Please design the main 10 kV winding for one phase of an oil-cooled transformer: 893 turns at 6.42 V a turn, carrying 14.4 A. Low cost matters more than compactness.

Radii are from the limb's axis, heights from the winding's lower end. You wind onto upright strips whose outer faces lie at radius 120, round a hard cylinder. Paper collars press on your ends at 0 and 390 mm. A paper wrap, 1 mm thick, goes over your outermost layer, and with it nothing may pass radius 154, because the next phase is close.

Start innermost at the bottom and finish outermost at a height of 190. Above that comes a 10 mm paper ring. From 200 to 390 a separate tap section takes up the rest of your outermost layer, within the same 154. Bring out taps 45 and 22 turns before the end. All leads leave at the back.

Full-load loss in this part may be 650 W at 75 °C. Top oil reaches 100 °C, and the winding must pass a 75 kV impulse. The rate is 3,600 a year.

Loss and radius pull against each other: thicker wire runs cooler but soon fills the 33 mm available under the wrap. I use flattened, enamelled aluminium wire, 3.5 x 2.8 mm. Copper of equal resistance would be thinner, but it weighs twice as much and costs far more.

With 105 turns to a layer, 893 turns make eight full layers and half a ninth. About 763 m of wire at 9.25 mm² loses 14.4² × 0.0345 × 763/9.25 = 590 W.

Each layer takes 3.2 mm, of which 0.4 is insulation. Neighbouring layers differ by up to 210 × 6.42 = 1,350 V.

Four layers in, a 4.1 mm oil duct splits the winding. It doubles the gross cooling face from about 0.67 to 1.33 m². At the back the duct is bridged over 56 mm, where the wire crosses to the outer layers.

The half layer stops at 190 mm. Above it the outside steps in from radius 153 to 149.8, which leaves the tap section a seat one layer deep.

The model, in CadQuery:

```python
"""HV coil. Flattened enamelled wire. It starts innermost at the bottom, and after four layers, the duct and four more ends halfway up the ninth.
That end and two taps before it go to the switch."""

import cadquery as cq

COIL_H, COIL_R, COLLAR_H = 420, 154, 15
HV_RS = (120.1, 153)
HV_DUCT_RS = (132.9, 137)
CROSSOVER_W = 56
HV_LAYER_T = 3.2
BREAK_H = 10
COOLING_STRIP_T = 4
HV_COIL_H = COIL_H - 2 * COLLAR_H
SECTION_R, SECTION_H = HV_RS[1] - HV_LAYER_T, (HV_COIL_H - BREAK_H) / 2


def ring(bore, outside, height):
    return cq.Workplane("XY").circle(outside / 2).circle(bore / 2).extrude(height)


def ducted(radii, duct_radii, crossover_angle, height):
    """A winding: two halves with an oil duct between them, but for where the conductor crosses over."""
    crossover = (
        cq.Workplane("XY")
        .box(3 * COOLING_STRIP_T, CROSSOVER_W, height, centered=(True, True, False))
        .translate((duct_radii[0], 0, 0))
        .rotate((0, 0, 0), (0, 0, 1), crossover_angle)
    )
    duct = ring(2 * duct_radii[0], 2 * duct_radii[1], height).cut(crossover)
    return ring(2 * radii[0], 2 * radii[1], height).cut(duct)


beyond = ring(2 * SECTION_R, 2 * COIL_R, HV_COIL_H)

result = ducted(HV_RS, HV_DUCT_RS, 90, HV_COIL_H).cut(beyond.translate((0, 0, SECTION_H)))
```
